- The part a user presses to free a 3.9 to 4.1 mm air tube from a push-in fitting. The tube also enters through it.
- Depths are from the outer face of the metal collar it slides in.
- Collar: bore 6.3 mm at 3.5 deep, widening to 6.8 mm at the face. Below 3.5 it steps out to a 7.2 mm recess with a square shoulder. The face is flat from 6.8 to about 9.4 mm diameter.
- Six spring teeth slope inward at 47° to the face, from a 7.0 mm circle at 5.65 deep to tips on 3.7 mm at 7.4. Pressing must open the tips to between 4.2 and 4.6 mm. The teeth give the return force.
- Behind them a cone narrows from 8.0 mm at 5.6 deep to 4.3 at 8.3.
- It goes in last, from outside, and must then stay in.
- Thumb push 100 N, fingertip pull 40 N.
- At most 12 mm across and 5 mm proud of the collar; 1,000,000 a year.

Everything here follows from the stroke. A 4.8 mm nose that starts 0.25 mm clear of the teeth and travels 0.8 mm opens the tips to about 4.4 mm. A 7.8 mm hub behind the button lands on the collar and ends the stroke there, so a hard thumb can't overbend the teeth. At 100 N it bears at 9 MPa.

To stay in, the sleeve has two catches, 2.8 mm wide and 0.45 deep, on tongues cut free by slots. Each has a ramp for snapping in and a square back. I keep the slots above the nose, so the nose remains an unbroken ring and lifts all six teeth alike.

The tube enters through a 5 mm mouth into a guide that narrows to 4.2 mm. Past the tongues the bore steps out to 4.4 mm, so the tube's end meets no edge. That leaves 0.2 mm of wall at the nose's tip, which the mould must fill.

Acetal slides on the teeth and bends at the tongues. Side slides form the stem and slots; two pins form the bore.

CAD program (build123d, mm):

```python
"""Release sleeve. The back of the button's rim is z = 0, 1.1 outside the collar's face when the button is out.
MOUTH, SEAL_SEAT and all names in _AT are measured from the fitting's middle, 14 inside that face. Two broad tongues carry the catches, so the nose is an unbroken ring."""

from math import cos, radians, sin, tan
from build123d import *

TUBE_D = 4
GUIDE_D = TUBE_D + 0.2
DRAFT = 0.6
CORNER_R = 0.2
MOUTH = 13.3
SEAL_SEAT = 3.2
GLAND_L = 2.3
RING_H = 2.9
STRIP = 0.08
TOOTH_ANGLE = 47
ROOT_R = 3.8
BEND_R = 4 * STRIP
FLANGE_H = 0.7
COLLAR_BORE_D = 6.3
CATCH_AT = 10.5  # the shoulder that keeps the sleeve in
BUTTON_D, BUTTON_H, BUTTON_EDGE, BUTTON_GAP = 9.9, 1.7, 0.3, 1.1
ENTRY_D, ENTRY_H, STEM_D = 5, 0.7, 6.2
DIMPLE_D, DIMPLE_H, DIMPLE_R, DIMPLE_ANGLE = 1.9, 0.15, 3.6, -45
HUB_D, STROKE = 7.8, 0.8  # the button's back rises to a hub, which lands on the collar
NECK_D, NOSE_D, NOSE_ANGLE = COLLAR_BORE_D - 0.2, 4.8, 26
NOSE_BORE_D = GUIDE_D + 0.2  # wider than the guide, so that a tube's end meets no edge behind the tongues
CATCH_D, CATCH_W, CATCH_LAND, CATCH_RAMP = COLLAR_BORE_D + 0.7, 2.8, 0.15, 0.65
WINDOW_ANGLE, SLOT_W = 110, 0.6
FREE_TRAVEL = 0.25
HUB_H = BUTTON_GAP - STROKE
BUTTON_AT = MOUTH + FLANGE_H + BUTTON_GAP
RING_AT = SEAL_SEAT + GLAND_L
GRAB_AT = RING_AT + RING_H
LEAN = radians(TOOTH_ANGLE)
KNEE_R, KNEE_Z = ROOT_R - (BEND_R + STRIP) * sin(LEAN), (BEND_R + STRIP) * cos(LEAN) - BEND_R
NOSE_Z = GRAB_AT + KNEE_Z - (KNEE_R - NOSE_D / 2) * tan(LEAN) + FREE_TRAVEL - BUTTON_AT
CATCH_Z = CATCH_AT - BUTTON_AT
TONGUE_Z = CATCH_Z - CATCH_LAND - CATCH_RAMP


def taper(length, angle=DRAFT):
    """What a radius gains over this length."""
    return length * tan(radians(angle))


def sleeve_bore():
    """The sleeve's inside as (radius, z), from its face down: the guide to the tongues' tips, then the nose."""
    return [(ENTRY_D / 2, BUTTON_H), (GUIDE_D / 2 + taper(BUTTON_H - ENTRY_H - TONGUE_Z), BUTTON_H - ENTRY_H), (GUIDE_D / 2, TONGUE_Z),
            (NOSE_BORE_D / 2, TONGUE_Z), (NOSE_BORE_D / 2, NOSE_Z)]


cone = NOSE_Z + (NECK_D - NOSE_D) / 2 / tan(radians(NOSE_ANGLE))
window = [(0, 0), *[(CATCH_D / 2, side * taper(CATCH_D / 2, WINDOW_ANGLE / 2)) for side in (-1, 1)]]
with BuildPart() as catches:
    with BuildSketch(Plane.XZ):
        Polygon((NECK_D / 2, TONGUE_Z), (CATCH_D / 2, CATCH_Z - CATCH_LAND), (CATCH_D / 2, CATCH_Z), (NECK_D / 2, CATCH_Z), align=None)
    revolve(axis=Axis.Z)
    Box(BUTTON_D, CATCH_W, -2 * NOSE_Z, mode=Mode.INTERSECT)
with BuildPart() as sleeve:
    with BuildSketch(Plane.XZ) as section:
        Polygon(*sleeve_bore(), (NOSE_D / 2, NOSE_Z), (NECK_D / 2, cone), (NECK_D / 2, CATCH_Z), (STEM_D / 2, -HUB_H), (HUB_D / 2, -HUB_H),
                (BUTTON_D / 2, 0), (BUTTON_D / 2 - taper(BUTTON_H), BUTTON_H), align=None)
        fillet(section.vertices().group_by(Axis.Y)[-1].sort_by(Axis.X)[-1], BUTTON_EDGE)
        fillet(section.vertices().sort_by_distance((STEM_D / 2, -HUB_H, 0))[0], CORNER_R)
    revolve(axis=Axis.Z)
    add(catches.part)
    # A slot across each tongue's tip and one along each side free it to bend inward
    with BuildSketch(Plane.XY.offset(TONGUE_Z)):
        with PolarLocations(0, 2):
            Polygon(*window, align=None)
    extrude(amount=-SLOT_W, mode=Mode.SUBTRACT)
    with BuildSketch(Plane.XY.offset(TONGUE_Z)):
        with PolarLocations(0, 2):
            Polygon(*window, align=None)
        Rectangle(BUTTON_D, CATCH_W, mode=Mode.SUBTRACT)
    extrude(amount=-BUTTON_GAP - TONGUE_Z, mode=Mode.SUBTRACT)
    with BuildSketch(Plane.XY.offset(BUTTON_H)):
        with PolarLocations(DIMPLE_R, 1, DIMPLE_ANGLE):
            Circle(DIMPLE_D / 2)
    extrude(amount=-DIMPLE_H, mode=Mode.SUBTRACT)

result = sleeve.part
```
